- Joins a camera head's hollow arm to the pan shaft above, and keeps rain out of the bearing. Datum: the shaft's flange face, heights upward.
- Shaft: flange 71 mm across, pilot 46 mm and 2.5 high, four M5 threads at radius 30.5 mm (60, 120, 240, 300 degrees; 90 is rearward), a 4 mm dowel at 0.
- Arm: floor at -18 mm, where M5x30 screws come up; thin top skin at 15 mm with an 84 mm hole, to be closed and sealed. From 50 mm behind the axis the skin curves down, by 0.9 mm at 75 mm.
- Fixed drum: nose of radius 36.5 from 8 mm up, underside at 22 mm, skirt of radius 67 down to 23 mm, full radius 75 from 33 mm.
- A 16 mm grommet for a 2 mm wall sits on the axis. A 6 mm loom and a coax leave below it, rearward.
- Load: 129 N m from a knock on the lens.
- 60 a year.

This piece must be stiff between shaft and arm, and open enough for cables. It is turned from 6061 as a cup with a wide brim, then milled.

Four feet, 12 mm across and 13 mm high, carry the floor on the arm around the M5 screws. The screws stand 15.25 mm to the side of the axis and 26.4 mm before or behind it. A knock that comes obliquely loads one with up to 129/4 × √(1/0.01525² + 1/0.0264²) = 2.4 kN, or 27 MPa on a foot. The rear pair leaves 18.5 mm for the loom. The floor is 5 mm thick, and 2 mm in the middle for the grommet.

The 2 mm brim is bonded on the arm's skin, which closes the arm to a box. At the rear, where the skin curves down, the adhesive must fill a gap that grows from 0.1 to 1 mm. Its rim reaches to 1 mm under the drum. Rain that gets past runs into a gutter and leaves through three 5 mm drains at the rear. A dam inside it stops 0.8 mm below the drum's underside, so water would have to climb to reach the bearing.

The part in build123d (millimetres):

```python
"""Pan ring. Its feet stand on the arm's floor and its brim is bonded on the arm's top skin, which closes the arm to a box and seals it. Rain that passes the rim
stays in a gutter outside the dam, and drains to the rear. A grommet in its floor turns the rotor of the slip ring that the cables come from. z = 0 lies 8 mm above the shaft's flange face."""

import math
from build123d import *

CLEAR = {2.5: 2.9, 3: 3.4, 4: 4.5, 5: 5.5, 6: 6.6, 8: 9, 10: 11}
BOND = 0.1
OUT_FACE = -8
OUT_PILOT = 46
OUT_BOLT_R = 30.5
PAN_Z = 369  # height of z = 0 over the point from which ARM_TOP and ARM_UNDER count
DRUM_R = 75
DRUM_FOOT = 25
DAM_TOP = 13.2
ARM_TOP = 376
ARM_UNDER = 338
ARM_PAD = 5
RING_CUP_R = 41.5
Z = Vector(0, 0, 1)
UP, DOWN = (Align.CENTER, Align.CENTER, Align.MIN), (Align.CENTER, Align.CENTER, Align.MAX)


def at(x, y, z, out=Z):
    """A place on a face, with its z pointing out of the face."""
    return Plane((x, y, z), z_dir=out).location


def polar(r, angle):
    return r * math.cos(math.radians(angle)), r * math.sin(math.radians(angle))


def circle_of(r, angles, z, out=Z):
    return [at(*polar(r, a), z, out) for a in angles]


def radial(r, angles, z):
    return [at(*polar(r, a), z, (*polar(1, a), 0)) for a in angles]


def reverse(places, depth):
    """The same holes, seen from the face that lies depth behind."""
    return [p * Pos(0, 0, -depth) * Rot(180, 0, 0) for p in places]


def half_section(points):
    """The sketch of a turned piece, from (radius, z) corners."""
    with BuildSketch(Plane.XZ) as sketch:
        Polygon(*points, align=None)
    return sketch.sketch


def boss(places, d, height):
    with Locations(*places):
        Cylinder(d / 2, height, align=UP)


def drill(places, d, depth, lead_in=0):
    with Locations(*places):
        Cylinder(d / 2, depth, align=DOWN, mode=Mode.SUBTRACT)
        if lead_in:
            Cone(d / 2, d / 2 + lead_in, lead_in, align=DOWN, mode=Mode.SUBTRACT)


OUT_ANGLES = (60, 120, 240, 300)
OUT_DOWEL = circle_of(OUT_BOLT_R, [0], OUT_FACE, -Z)
RING_WEB, RING_FLOOR, RING_FOOT = ARM_TOP + BOND - PAN_Z, OUT_FACE - 5, ARM_UNDER + ARM_PAD - PAN_Z
SLIP_GROMMET = 16
PAN_RING_SECTION = [(SLIP_GROMMET / 2, RING_FOOT), (RING_CUP_R - 0.5, RING_FOOT), (RING_CUP_R, RING_FOOT + 0.5), (RING_CUP_R, RING_WEB), (DRUM_R, RING_WEB),
                    *[corner for z in (12, 17) for corner in ((DRUM_R, z), (DRUM_R - 0.6, z), (DRUM_R - 0.6, z + 2), (DRUM_R, z + 2))], (DRUM_R, DRUM_FOOT - 1), (DRUM_R - 2, DRUM_FOOT - 1),
                    (DRUM_R - 2, DAM_TOP), (RING_CUP_R - 2, DAM_TOP), (RING_CUP_R - 2, OUT_FACE), (OUT_PILOT / 2 + 0.5, OUT_FACE), (OUT_PILOT / 2, OUT_FACE - 0.5), (OUT_PILOT / 2, OUT_FACE - 3), (SLIP_GROMMET / 2, OUT_FACE - 3)]
GUTTER_Z, DRAIN_D = RING_WEB + 2, 5
RING_DRAINS = radial(DRUM_R, (60, 90, 120), GUTTER_Z + DRAIN_D / 2 + 0.2)

with BuildPart() as ring:
    revolve(half_section(PAN_RING_SECTION), Axis.Z)
    revolve(half_section([(RING_CUP_R, GUTTER_Z), (DRUM_R - 2, GUTTER_Z), (DRUM_R - 2, DAM_TOP), (RING_CUP_R, DAM_TOP)]), Axis.Z, mode=Mode.SUBTRACT)
    drill(RING_DRAINS, DRAIN_D, 3)
    drill([at(0, 0, RING_FOOT, -Z)], 2 * DRUM_R, RING_FLOOR - RING_FOOT)
    boss(circle_of(OUT_BOLT_R, OUT_ANGLES, RING_FOOT), 12, RING_FLOOR - RING_FOOT)
    drill(circle_of(OUT_BOLT_R, OUT_ANGLES, OUT_FACE), CLEAR[5], OUT_FACE - RING_FOOT)
    drill(reverse(OUT_DOWEL, 0), 4.1, OUT_FACE - RING_FLOOR)

result = ring.part
```
